This cover closes one end of a valve body, 37.5 mm square, and holds the return spring. All sizes run from the joint face: the spring, 27 mm outside, pushes with up to 221 N on a floor 28 mm away, and a 33 mm sleeve collar presses on the face itself with up to 590 N. Four No. 10-32 screws on a 29 mm square, 41.3 mm long under 7.8 mm heads, go into holes tapped 13.5 mm deep. The spring space changes volume at each stroke and must breathe. The valve works in dust and splashes; 5,000 a year.

It is a deep cup with thick corners. At 5,000 a year I forge it in CW617N, with 2 degrees of draft along the sides, then face and bore it. Turning it from square bar would cut most of the cup out as chips.

The bore is 28 mm wide and 28 mm deep, which gives the spring 0.5 mm all round. Outside the bore, the joint face takes the sleeve's collar. The cap is 29.2 mm long at the screw seats, so the screws enter the body by 12.1 mm. Together they hold 590 + 221 = 811 N, about 200 N each.

That length leaves a floor of only 1.2 mm. A raised cross, 3.5 mm high with 16 mm arms, stiffens it and leaves the four corners flat for the screw heads. The spring also stands close to the wall, so it loads the floor near its edge. A 1.8 mm vent through one side, close to the joint, lets the space breathe. Paint protects the outside.

CAD program (FreeCAD, mm):

```python
"""Spring cap."""

import FreeCAD as App
import Part
from FreeCAD import Vector
from math import radians, sqrt, tan

SQUARE = 37.5
SCREW_PITCH = 29
CAP_DRAFT = 2
CLEAR_D = 5.3
CAP_L, CAP_BAND, BAND_DRAFT, CROSS_H, CROSS_W = 29.2, 5, 8, 3.5, 16
VENT_D, VENT_AT = 1.8, 1.8
CUP_D, CUP_DEPTH, CUP_R = 28, 28, 0.5
SCREWS = [(a * SCREW_PITCH / 2, b * SCREW_PITCH / 2) for a in (-1, 1) for b in (-1, 1)]


def outline(quarter, z):
    """Closed wire at height z from the right-angled corners (x, y, radius) of its first quadrant."""
    corners = list(quarter)
    corners += [(-y, x, r) for x, y, r in quarter]
    corners += [(-x, -y, r) for x, y, r in quarter]
    corners += [(y, -x, r) for x, y, r in quarter]
    points = [Vector(x, y, z) for x, y, r in corners]
    arcs = []
    for i, p in enumerate(points):
        r = abs(corners[i][2])
        back = (points[i - 1] - p).normalize() * r
        ahead = (points[(i + 1) % len(points)] - p).normalize() * r
        middle = p + (back + ahead) * (1 - sqrt(0.5))
        arcs.append((p + back, middle, p + ahead))
    edges = []
    for i, (start, middle, end) in enumerate(arcs):
        edges.append(Part.Arc(start, middle, end).toShape())
        edges.append(Part.LineSegment(end, arcs[(i + 1) % len(arcs)][0]).toShape())
    return Part.Wire(edges)


def drafted(plan, level, parting, angle, edge=0):
    """The plan at z = level, with a rounded edge, widening by the draft angle toward z = parting.

    Hollow corners of the plan have a negative radius.
    """
    grow = abs(parting - level) * tan(radians(angle))
    wide = [(x + grow, y + grow, r + grow) for x, y, r in plan]
    part = Part.makeLoft([outline(plan, level), outline(wide, parting)], True, True)
    if edge:
        rim = [e for e in part.Edges if all(abs(v.Z - level) < 1e-3 for v in e.Vertexes)]
        part = part.makeFillet(edge, rim)
    return part


def square(width):
    """Plan of a square with its corners rounded about the screws."""
    return [(width / 2, width / 2, (width - SCREW_PITCH) / 2)]


def spring_cap_forging():
    """Parted near the closed end; the mouth (z = 0) looks up."""
    parting = CAP_BAND - CAP_L
    widest = SQUARE + 2 * (CAP_L - CAP_BAND) * tan(radians(CAP_DRAFT))
    closed_end = widest - 2 * CAP_BAND * tan(radians(BAND_DRAFT))
    reach = (SQUARE - 1.5) / 2
    cross = [(reach, CROSS_W / 2, 1.8), (CROSS_W / 2, CROSS_W / 2, -8), (CROSS_W / 2, reach, 1.8)]

    forging = drafted(square(SQUARE), 0, parting, CAP_DRAFT)
    forging = forging.fuse(drafted(square(closed_end), -CAP_L, parting, BAND_DRAFT, 0.5))
    forging = forging.removeSplitter()
    forging = forging.fuse(drafted(cross, -CAP_L - CROSS_H, -CAP_L, BAND_DRAFT, 1.4))
    return forging.removeSplitter()


cap = spring_cap_forging()

cup = Part.makeCylinder(CUP_D / 2, CUP_DEPTH, Vector(0, 0, -CUP_DEPTH))
cup = cup.makeFillet(CUP_R, [e for e in cup.Edges if all(abs(v.Z + CUP_DEPTH) < 1e-3 for v in e.Vertexes)])
cap = cap.cut(cup)

for x, y in SCREWS:
    cap = cap.cut(Part.makeCylinder(CLEAR_D / 2, CAP_L + CROSS_H + 2, Vector(x, y, -CAP_L - CROSS_H - 1)))

cap = cap.cut(Part.makeCylinder(VENT_D / 2, SQUARE, Vector(0, 0, -VENT_AT), Vector(0, -1, 0)))

result = cap
Part.show(result)
```
